Datum: middle of the plate's inner face, level with the top of the turning plate below it; x across, z up.
- One of two walls that carry a gripper's jaws and guide its crosshead, which slides on the inner face.
- Jaw pivots: x ±15, z 18.8; bushes Ø5.5 outside, 8 long, up to 1250 N each.
- Block at the foot, against the inner face: M4 screws arrive from it at x ±13.4, z 5, and reach 5.1 deep; 2 mm pins at x ±17.5, z 2.1, reach 4.2 deep.
- The pins alone must locate the plate.
- Bridge on top at z 29.7, 10 wide: one M4 screw, x 0, 3.5 from the inner face, reaching 9.6 down.
- The bridge may see 215 N sideways.
- Width available: 42.
- Chips and coolant mist.
- Needed: 600 a year.

The pivot bushes set the thickness: at 8 mm they are held over their full length, and 1250 N on 5.5 × 8 mm is 28 MPa. 7075-T6 takes that easily and weighs a third of steel, which counts on a head that starts and stops. I mill it from flat bar and anodise it black.

The outline is 39 wide, which leaves 1.75 mm outside each bush. The foot stops 0.1 above the turning plate, so the two pins alone decide where the pivots lie. The M4 threads and pin holes are blind, and the outer face stays closed there.

On top, a pad 1 mm high and as wide as the bridge gives it a small face of its own to sit on. The M4 thread under it is 11 deep, since aluminium needs the length and this screw ties the walls together. The upper corners are cut off by 1.7.

The part in build123d (millimetres):

```python
"""Rear plate."""

from dataclasses import dataclass
from math import radians, tan
from build123d import *

@dataclass(frozen=True)
class Drilling:
    """A hole as a drawing calls it out. Depths count from the face."""
    d: float            # finished diameter
    depth: float        # of that diameter
    pilot: float = 0    # drill under a thread or a reamer
    drilled: float = 0  # depth of the pilot
    pitch: float = 0    # of a thread
    lead: float = 0.2   # chamfer at the mouth
    head: tuple = ()    # counterbore: diameter, depth
    point: int = 140    # of the drill; 180 leaves a flat floor
    through: bool = False


LEAD = 0.3          # lead-in of bores, spigots and shaft ends
BLOCK_D = 12
CHEEK_W, CHEEK_T, CHEEK_H, CHEEK_CHAMFER, PAD_H = 39, 8, 28.7, 1.7, 1
CHEEK_FOOT = 0.1                    # the side plates clear the turning plate, so their dowels alone locate them
PIVOT_X, PIVOT_Z = 15, 18.8         # above the turning plate
CHEEK_SCREW_X = 13.4
CHEEK_SCREW_Z = 5
CHEEK_DOWEL_X = 17.5
CHEEK_DOWEL_Z = 2.1
CHEEK_DOWEL_D = 2
BUSH_D = 5.5
BUSH_HOLE = Drilling(BUSH_D, CHEEK_T, 5.3, through=True)
CHEEK_THREAD = Drilling(4, 6.2, 3.3, 7.3, 0.7, point=180)
REAR_DOWEL_HOLE = Drilling(CHEEK_DOWEL_D, 5.3, 1.85, 6)
BRIDGE_W = 10
BRIDGE_SCREW_Y = 9.5
BRIDGE_THREAD = Drilling(4, 11, 3.3, 12.5, 0.7)
OUTWARD = {"+X": (1, 0, 0), "-X": (-1, 0, 0), "+Y": (0, 1, 0), "-Y": (0, -1, 0), "+Z": (0, 0, 1), "-Z": (0, 0, -1)}
UNDER_FACE = (Align.CENTER, Align.CENTER, Align.MAX)


def pair(x, y, z):
    """A point and its mirror image, left and right."""
    return [(-x, y, z), (x, y, z)]


def half_section(points):
    """The (radius, z) outline of a turned piece, ready to revolve about Z."""
    with BuildSketch(Plane.XZ) as section:
        with BuildLine():
            Polyline(*points, close=True)
        make_face()
    return section.sketch


def rounded_outline(corners):
    """A flat outline through (u, v) or (u, v, corner radius)."""
    with BuildSketch() as outline:
        with BuildLine():
            Polyline(*[c[:2] for c in corners], close=True)
        make_face()
        for u, v, radius in (c for c in corners if len(c) == 3):
            fillet(outline.vertices().sort_by_distance((u, v, 0))[0], radius)
    return outline.sketch


def across_y(outline, y):
    """An (x, z) outline, stood up in the plane at y; its normal is -Y."""
    return Plane.XZ.offset(-y) * outline


def drill(hole, face, points):
    """Cuts a Drilling into the piece being built, at points on the face that looks that way."""
    r, core = hole.d / 2, (hole.pilot or hole.d) / 2
    if hole.head:
        mouth = [(hole.head[0] / 2, 0), (hole.head[0] / 2, -hole.head[1]), (r, -hole.head[1])]
    else:
        mouth = [(r + hole.lead, 0), (r, -hole.lead)] if hole.lead else [(r, 0)]
    if hole.through:
        end = [(r, -hole.depth - 0.5), (0, -hole.depth - 0.5)]
    else:
        bottom = hole.drilled or hole.depth
        step = [(core, -hole.depth), (core, -bottom)] if hole.pilot else []
        end = [(r, -hole.depth), *step, (0, -bottom - round(core / tan(radians(hole.point / 2)), 3))]
    with BuildPart(mode=Mode.PRIVATE) as cutter:
        revolve(half_section([(0, 0), *mouth, *end]), Axis.Z)
    with Locations(*[Plane(p, z_dir=OUTWARD[face]) for p in points]):
        add(cutter.part, mode=Mode.SUBTRACT)


def lead_in(d, face, points, size=LEAD):
    """Chamfers the mouths of round holes."""
    with Locations(*[Plane(p, z_dir=OUTWARD[face]) for p in points]):
        Cone(d / 2, d / 2 + size, size, align=UNDER_FACE, mode=Mode.SUBTRACT)


REAR_PLATE_HOLES = [(BUSH_HOLE, pair(PIVOT_X, 0, PIVOT_Z)), (CHEEK_THREAD, pair(CHEEK_SCREW_X, 0, CHEEK_SCREW_Z)),
                    (REAR_DOWEL_HOLE, pair(CHEEK_DOWEL_X, 0, CHEEK_DOWEL_Z))]


def cheek_outline(pad_w=BRIDGE_W):
    """A side plate in (x, z), with the pad for the bridge."""
    half = [(CHEEK_W / 2, CHEEK_FOOT), (CHEEK_W / 2, CHEEK_H - CHEEK_CHAMFER), (CHEEK_W / 2 - CHEEK_CHAMFER, CHEEK_H), (pad_w / 2, CHEEK_H), (pad_w / 2, CHEEK_H + PAD_H)]
    return rounded_outline(half + [(-x, z) for x, z in half[::-1]])


def bridge_thread_at(side):
    return [(0, side * (BRIDGE_SCREW_Y - BLOCK_D / 2), CHEEK_H + PAD_H)]


side = 1
holes = REAR_PLATE_HOLES

with BuildPart() as plate:
    extrude(across_y(cheek_outline(), 0), CHEEK_T, dir=(0, side, 0))
    for hole, points in holes:
        drill(hole, "-Y", points)
    lead_in(BUSH_D, "+Y", pair(PIVOT_X, max(side, 0) * CHEEK_T, PIVOT_Z), BUSH_HOLE.lead)
    drill(BRIDGE_THREAD, "+Z", bridge_thread_at(side))

result = plate.part
```
